- Seals the 14 mm mouth along the top of a linear slide against glue drips and dust, and lets the slider pass.
- Datum: middle of the slide, level with the tops of its covers.
- At each end a pad at the same level has two M3 threads, 216 from the middle and 3.4 either side of the centreline. Up to 229 from the middle is free.
- Magnet strips, 2 wide, lie in the covers 9 either side of the centreline.
- The slider travels 150 each way. It lifts the seal 5.1 through a passage 22 wide, with bends of 36 radius, and lays it down again 55 from its own middle.
- Must come off with a hex key for greasing.
- 300 a year.

The seal has to bend four times as the slider passes and lie flat afterwards, and the magnets must attract it. Spring-hard 301 stainless does both. At 0.15 mm thick, a 36 mm radius stresses it to 200,000 x 0.15 / (2 x 36) = 417 MPa, which is well inside the elastic range of spring-hard strip. Twice the thickness would double that.

It is 21 mm wide, so it overlaps the mouth by 3.5 mm on each side, covers both magnet strips and keeps 0.5 mm of play each side in the slider.

The band is cut flat by laser; the wave is only elastic and travels with the slider. It spans 441.4 mm between its ends, and the wave takes up 1.3 mm more, so the blank is about 442.7 mm long. Two 3.4 mm holes at each end keep it from swinging sideways, and four screws free it for greasing.

CAD program (CadQuery, mm):

```python
"""Long strip."""

import math
import cadquery as cq

SIDES = (-1, 1)
CLEAR = {2.5: 2.9, 3: 3.4, 4: 4.5, 5: 5.5, 6: 6.6, 8: 9}  # ISO 273 medium
LONG_TRAVEL = 300
END_ROOM = 61  # from the slider's middle at the end of its stroke to the end block
TONGUE = 10
END_SCREW_X = 5
COVER_PLAY = 0.3
STRIP_W, STRIP_T, STRIP_SCREW_Y = 21, 0.15, 3.4  # the sealing band overlaps each cover by 3.5
WAVE_H, WAVE_R, WAVE_ANGLE, WAVE_FLAT = 5.1, 36, 20, 28  # the band's wave over the slider bends it to 420 MPa, under a third of its strength
WAVE_SLOPE = (WAVE_H - 2 * WAVE_R * (1 - math.cos(math.radians(WAVE_ANGLE)))) / math.sin(math.radians(WAVE_ANGLE))
WAVE_FOOT = WAVE_FLAT + 2 * WAVE_R * math.sin(math.radians(WAVE_ANGLE)) + WAVE_SLOPE * math.cos(math.radians(WAVE_ANGLE))
TABLE_AT = -50


def span(travel):
    """A slide's length between its end blocks."""
    return travel + 2 * END_ROOM


def cover_length(travel):
    return span(travel) + 2 * (TONGUE - COVER_PLAY)


def bend(at, s, over):
    """Three points on the crest's arc and three on the foot's, from the wave's flat top outwards on side s."""
    angles = [math.radians(a) for a in (0, WAVE_ANGLE / 2, WAVE_ANGLE)]
    crest = [
        (at + s * (WAVE_FLAT + (WAVE_R + over) * math.sin(a)), WAVE_H - WAVE_R + (WAVE_R + over) * math.cos(a))
        for a in angles
    ]
    foot = [
        (at + s * (WAVE_FOOT - (WAVE_R - over) * math.sin(a)), WAVE_R - (WAVE_R - over) * math.cos(a))
        for a in reversed(angles)
    ]
    return crest + foot


def wave(at, end, low, high):
    """The band's side view from -end to end, with its wave at `at`: what lies between low and high over its underside."""
    side = cq.Workplane("XZ").moveTo(-end, low)
    for over, other, way in ((low, high, 1), (high, low, -1)):
        for s, order in ((-way, -1), (way, 1)):
            p = bend(at, s, over)[::order]
            side = side.lineTo(*p[0]).threePointArc(p[1], p[2]).lineTo(*p[3]).threePointArc(p[4], p[5])
        side = side.lineTo(way * end, over).lineTo(way * end, other)
    return side.close()


def strip_screws(travel):
    return [(s * (span(travel) / 2 + END_SCREW_X), t * STRIP_SCREW_Y) for s in SIDES for t in SIDES]


travel = LONG_TRAVEL
at = TABLE_AT

strip = wave(at, cover_length(travel) / 2, 0, STRIP_T).extrude(STRIP_W / 2, both=True)
strip = (
    strip.copyWorkplane(cq.Workplane("XY", origin=(0, 0, STRIP_T)))
    .pushPoints(strip_screws(travel))
    .hole(CLEAR[3])
)

result = strip
```
